- Links a SCARA robot's shoulder and elbow, 450 mm apart. Datum: shoulder axis, underside z = 0; elbow at x = -450.
- Shoulder reducer, from below: output Ø110, face at z = 17, twelve M5 threads on Ø100. Its fixed ring, Ø142, has screw heads up to z = 4.
- Elbow reducer, from above: output Ø85, face at z = 31, twelve M4 threads on Ø77. Its ring, Ø110, has heads down to z = 41.
- Two hardened Ø20 stop pins. One is 87 mm from the shoulder axis at 198°, 15 mm proud below, with 27 kN sideways. The other is at x = -353, y = 0, 9 mm proud above, with 20 kN.
- Plastic end covers: two Ø6.8 pegs each, 10 mm long, at y = ±15, z = 29.5.
- Tilting moment: 573 N m at the shoulder, 252 at the elbow.
- Neighbours sweep past at z = -4 and z = 61. The outer arm, 138 mm wide with its underside at z = 69, folds back over the link, to 152.5° either way from straight.
- Ø6 setting pins for the joints' zeros: one drops through at x = -82, y = 0 into the base's flange, the other rises through at x = -520, y = 35 into the outer arm.
- The user fastens valves and cable ties on top, with M6 and M4 screws.
- Low mass; indoors; 400 a year.

The link must be stiff and light, so it is a closed box. A356 sand cast round a core gives that without a separate lid in the load path, and 400 a year do not pay for die-casting tools.

The arm is 59 mm deep. Its hollow is 260 x 150 x 43 mm, with 8 mm above and below and a stiffening frame across the middle. The core stands on two 70 mm holes in the underside, which a thin plate closes later. At such a hole, 573 N m gives about 20 MPa even with the side walls ignored.

The reducers bolt to solid webs, 14 mm thick at the shoulder and 12 at the elbow, with wells behind them for the screws. The stop pins are pressed 45 and 41 mm deep into reamed seats of 19.98 mm. The elbow's pin has a 34 mm boss of its own, because it stands inside the hollow.

The threads for the user's valves are in the shoulder's half of the link, the M6 pair at x = -150 and the M4 pair at x = -164. There the outer arm stays over 30 mm to the side of them at full fold. Nearer the elbow, at x = -320 and -334, it would pass 10 mm above them once the elbow is folded past about 130°, and strike any taller valve.

CAD program (build123d, mm):

```python
"""Inner arm."""

import functools
from math import copysign, cos, radians, sin, sqrt, tan
from types import SimpleNamespace as Sizes
from build123d import *

UP = (Align.CENTER, Align.CENTER, Align.MIN)
DOWN = (Align.CENTER, Align.CENTER, Align.MAX)
CENTRE = [(0, 0)]
PITCH = {3: 0.5, 4: 0.7, 5: 0.8, 6: 1, 8: 1.25, 10: 1.5}
CLEAR = {3: 3.4, 4: 4.5, 5: 5.5, 6: 6.6, 8: 9, 12: 14}
LEAD_IN = 0.5
DRAFT = 1.1  # sand castings
INNER_LINK = 450
ELBOW_X = -INNER_LINK
SHOULDER_RANGE = 132
ELBOW_RANGE = 152.5
LARGE = Sizes(frame=80, across=104, length=138, brake=0, flange=8, pilot=70, circle=90, screw=6, shaft=19, shaft_l=35, key=6, key_l=20, seal=32)
SMALL = Sizes(frame=60, across=80, length=100, brake=0, flange=8, pilot=50, circle=70, screw=5, shaft=14, shaft_l=30, key=5, key_l=16, seal=26)
MOTOR_FLANGE_T = 15
ADAPTER_T = 4
SIZE_32 = Sizes(d=142, ring=24, circle=132, screw=5, rollers=116, roller=5, out_d=110, length=42, out_circle=100, teeth=81, face=14, ratio=80, motor=LARGE, gap=MOTOR_FLANGE_T)
SIZE_25 = Sizes(d=110, ring=20, circle=102, screw=4, rollers=90, roller=4, out_d=85, length=34, out_circle=77, teeth=63, face=12, ratio=80, motor=SMALL, gap=MOTOR_FLANGE_T + ADAPTER_T)
REDUCER_SCREWS = 12
BASE_H = 312
TOP_FLOOR = 11
TOP_CIRCLE = 164
SHOULDER_PILOT, ELBOW_PILOT = 4, 2  # how deep the reducers sit in their flanges
SHOULDER_Z = BASE_H + TOP_FLOOR - SHOULDER_PILOT
STRIKER_TIGHT = 19.98
SHOULDER_STOP = Sizes(meets=SHOULDER_RANGE + 1.5, r=87, pin=60, proud=15, inner=73, outer=97, t=12, lug=34, cell=10, cells=(22, 33))
ELBOW_STOP = Sizes(meets=ELBOW_RANGE + 1, r=97, pin=50, proud=9, inner=87, outer=107, t=8, lug=24, cell=6, cells=(14,))
STOP_TURN = 18
STRIKER_BOSS = 34
PIN_D = 6
ELBOW_PIN_AT = (-70, 35)
ARM_Z, ARM_H, ARM_W, ARM_BULGE = 344, 59, 153, 13
END_REACH = 94
END_R = 30
END_INSET = 2
SEAM_R = 0.5
PEG_D = 7
PEG_Y = 15
PEG_HOLE = 12
PEG_SCREW_X, PEG_SCREW_WELL = 6, 16  # a set screw bites each peg from below
CAP_D, CAP_T, CAP_PLAY, ELBOW_CAP_D, ELBOW_CAP_CIRCLE, CAP_THREAD = 150, 1.5, 0.6, 120, 108, 8
MAGNET_D, MAGNET_H, MAGNET_CIRCLE = 10, 3, 133  # the shoulder cap shows no screws: three magnets hold it, and a sucker lifts it
SHOULDER_WEB, ELBOW_WEB, SHOULDER_WELL, ELBOW_WELL = 14, 12, 116, 92
ARM_WALL, ROOM_X, ROOM_L, ROOM_W, CORE_HOLE, CORE_PITCH = 8, -230, 260, 150, 70, 140
BELLY_L, BELLY_W, BELLY_SCREWS = 240, 100, (140, 86)
USER_HOLES = {size: [(x, -y), (x, y)] for size, x, y in ((6, -150, 41), (4, -164, 30))}  # threads for the user's valves and cable ties, clear of the folded outer arm
FRAME_Z = 413
HUB_H = 6
ELBOW_Z = FRAME_Z - HUB_H + ELBOW_PILOT


def ring(d, count, start=0, at=(0, 0)):
    """Points on a bolt circle."""
    return spokes(d, [start + 360 * k / count for k in range(count)], at)


def spokes(d, angles, at=(0, 0)):
    return [(at[0] + d / 2 * cos(radians(a)), at[1] + d / 2 * sin(radians(a))) for a in angles]


def grid(size, at=(0, 0)):
    """The four corners of a rectangle."""
    return [(at[0] + i * size[0] / 2, at[1] + j * size[1] / 2) for i in (-1, 1) for j in (-1, 1)]


def holes(points, z, d, depth, on=Plane.XY):
    """Plain holes down from z; a negative depth goes up."""
    with Locations(on):
        with Locations(*[(x, y, z) for x, y in points]):
            Cylinder(d / 2, abs(depth), align=DOWN if depth > 0 else UP, mode=Mode.SUBTRACT)


def pilot_depth(size, depth):
    return abs(depth) + 3 * PITCH[size]


def tapped(points, z, size, depth, on=Plane.XY):
    """Blind threads, drilled three pitches deeper."""
    holes(points, z, size - PITCH[size], pilot_depth(size, depth) * depth / abs(depth), on)
    holes(points, z, size, depth, on)


def reamed(points, z, d, depth):
    """Blind holes for pins, drilled 2 deeper."""
    holes(points, z, round(d) - 0.2, depth + copysign(2, depth))
    holes(points, z, d, depth)


def seat(at, z, d, depth):
    """A bore with a lead-in."""
    holes([at], z, d, depth)
    with Locations(Location((*at, z), (180 * (depth > 0), 0, 0))):
        Cone(d / 2 + LEAD_IN, d / 2, LEAD_IN, align=UP, mode=Mode.SUBTRACT)


def lean(height, angle=DRAFT):
    return height * tan(radians(angle))


SHOULDER_PIN = spokes(TOP_CIRCLE, [180])
SHOULDER_SEAT = SHOULDER_Z + SIZE_32.length - ARM_Z
ELBOW_SEAT = ELBOW_Z - SIZE_25.length - ARM_Z
SHOULDER_ROOM, ELBOW_ROOM = (SIZE_32.d + 4, 6.5), (SIZE_25.d + 4, 20)  # the outer rings and their screws turn in these
ELBOW_AT = (ELBOW_X, 0)
SHOULDER_STRIKER = spokes(2 * SHOULDER_STOP.r, [180 + STOP_TURN])
MAGNETS = ring(MAGNET_CIRCLE, 3, 60)
ELBOW_STRIKER = spokes(2 * ELBOW_STOP.r, [0], ELBOW_AT)
SETTING_HOLES = SHOULDER_PIN + [(ELBOW_X + ELBOW_PIN_AT[0], ELBOW_PIN_AT[1])]
CORE_HOLES = spokes(CORE_PITCH, (0, 180), (ROOM_X, 0))
END_Y = ARM_W / 2 - END_R
END_X = sqrt((END_REACH - END_R) ** 2 - END_Y ** 2)  # the seam, where the flank begins to turn
END_BACK = END_INSET - lean(ARM_H / 2)  # how far the casting stands back under a cover, at its parting
PEG_X = sqrt((END_REACH - END_BACK) ** 2 - PEG_Y ** 2)
ARM_ENDS = [Plane((x + way * PEG_X, 0, ARM_H / 2), x_dir=(0, way, 0), z_dir=(way, 0, 0)) for x, way in ((0, 1), (ELBOW_X, -1))]
PEGS = [(-PEG_Y, 0), (PEG_Y, 0)]
PEG_SCREWS = [(x + way * (PEG_X - PEG_SCREW_X), y) for x, way in ((0, 1), (ELBOW_X, -1)) for y, _ in PEGS]
FLANK_R = ((ARM_H / 2) ** 2 + ARM_BULGE ** 2) / (2 * ARM_BULGE)


def flank(middle, half_height, r=FLANK_R):
    """Three points of a convex flank that reaches out to middle."""
    edge = middle - r + sqrt(r * r - half_height ** 2)
    return (edge, -half_height), (middle, 0), (edge, half_height)


@functools.cache
def arm_body(stock=0):
    """The outside of the inner arm: convex flanks, and ends that are set back for their covers."""
    half, middle = ARM_H / 2 + stock, Plane((ELBOW_X / 2, 0, ARM_H / 2))
    with BuildPart() as arm:
        with BuildSketch(Plane.YZ.offset(ELBOW_X / 2)):
            with Locations((0, ARM_H / 2)):
                with BuildLine() as outline:
                    points = flank(ARM_W / 2 + ARM_BULGE, half)
                    ThreePointArc(*points)
                    ThreePointArc(*[(-y, z) for y, z in points])
                    Line(points[0], (-points[0][0], -half))
                    Line(points[2], (-points[0][0], half))
                add(Face(outline.wire()))
        extrude(amount=INNER_LINK, both=True)
        with BuildPart(mode=Mode.INTERSECT):
            with BuildSketch(middle) as between:
                Rectangle(INNER_LINK + 2 * END_X, 2 * ARM_W)
            extrude(between.sketch, amount=half + 1, both=True, taper=DRAFT)
        fillet(arm.edges().filter_by(lambda e: e.bounding_box().size.Z > 1), SEAM_R)  # the flanks' ends, at the covers' seams
        with BuildSketch(middle) as ends:
            SlotCenterToCenter(INNER_LINK, 2 * (END_REACH - END_BACK))
            Rectangle(2 * INNER_LINK, ARM_W - 2 * END_BACK, mode=Mode.INTERSECT)
            fillet(ends.vertices().filter_by(lambda v: abs(v.Y) > END_Y), END_R - END_BACK)
        extrude(amount=half, both=True, taper=DRAFT)
    return arm.part


@functools.cache
def arm_room(prints=0):
    """The box section between the joints, with a frame round its middle, a boss for J2's striker and two holes for the core."""
    with BuildPart() as room:
        with Locations(*[(ROOM_X + s * (ROOM_L + ARM_WALL) / 4, 0, ARM_H / 2) for s in (-1, 1)]):
            Box((ROOM_L - ARM_WALL) / 2, ROOM_W, ARM_H - 2 * ARM_WALL)
        with Locations(*ELBOW_STRIKER):
            Cylinder(STRIKER_BOSS / 2, ARM_H, align=UP, mode=Mode.SUBTRACT)
        fillet(room.edges().filter_by(lambda e: e.bounding_box().size.Z < 1 or abs(e.center().Y) > 1), 8)
        with BuildSketch(Plane.YZ.offset(ROOM_X)):
            with Locations((0, ARM_H / 2)):
                SlotOverall(ROOM_W - 40, 24)
        extrude(amount=ARM_WALL, both=True)
        with Locations(*[(x, y, -prints) for x, y in CORE_HOLES]):
            Cylinder(CORE_HOLE / 2, ARM_H / 2 + prints, align=UP)
    return room.part


with BuildPart() as arm:
    add(arm_body())
    add(arm_room(), mode=Mode.SUBTRACT)
    holes(CENTRE, 0, SHOULDER_ROOM[0], -SHOULDER_ROOM[1])
    seat((0, 0), SHOULDER_ROOM[1], SIZE_32.out_d, SHOULDER_ROOM[1] - SHOULDER_SEAT)
    holes(CENTRE, ARM_H, CAP_D + CAP_PLAY, CAP_T)
    holes(CENTRE, ARM_H, SHOULDER_WELL, ARM_H - SHOULDER_SEAT - SHOULDER_WEB)
    holes(ring(SIZE_32.out_circle, REDUCER_SCREWS), ARM_H, CLEAR[SIZE_32.screw], ARM_H)
    reamed(SHOULDER_STRIKER, 0, STRIKER_TIGHT, SHOULDER_STOP.proud - SHOULDER_STOP.pin)
    holes(MAGNETS, ARM_H - CAP_T, MAGNET_D + 0.1, MAGNET_H)
    holes([ELBOW_AT], ARM_H, *ELBOW_ROOM)
    seat(ELBOW_AT, ARM_H - ELBOW_ROOM[1], SIZE_25.out_d, ARM_H - ELBOW_ROOM[1] - ELBOW_SEAT)
    holes([ELBOW_AT], 0, ELBOW_CAP_D + CAP_PLAY, -CAP_T)
    holes([ELBOW_AT], 0, ELBOW_WELL, ELBOW_WEB - ELBOW_SEAT)
    holes(ring(SIZE_25.out_circle, REDUCER_SCREWS, at=ELBOW_AT), ARM_H, CLEAR[SIZE_25.screw], ARM_H)
    tapped(ring(ELBOW_CAP_CIRCLE, 4, 45, ELBOW_AT), CAP_T, 3, -CAP_THREAD)
    reamed(ELBOW_STRIKER, ARM_H, STRIKER_TIGHT, ELBOW_STOP.pin - ELBOW_STOP.proud)
    holes(SETTING_HOLES, ARM_H, PIN_D, ARM_H)
    for size, points in USER_HOLES.items():
        holes(points, ARM_H, size, ARM_WALL)
    with BuildSketch():
        with Locations((ROOM_X, 0)):
            SlotOverall(BELLY_L + CAP_PLAY, BELLY_W + CAP_PLAY)
    extrude(amount=CAP_T, mode=Mode.SUBTRACT)
    holes(grid(BELLY_SCREWS, (ROOM_X, 0)), 0, 3, -ARM_WALL)
    for end in ARM_ENDS:
        holes(PEGS, 2, PEG_D, PEG_HOLE + 2, end)
        with Locations(*[end.location * Pos(*at, -PEG_HOLE) * Rot(180, 0, 0) for at in PEGS]):  # the drill's point
            Cone(PEG_D / 2, 0, 2, align=UP, mode=Mode.SUBTRACT)
    holes(PEG_SCREWS, 0, CLEAR[4], -PEG_SCREW_WELL)
    holes(PEG_SCREWS, 0, 4, -ARM_H / 2)

result = arm.part
```
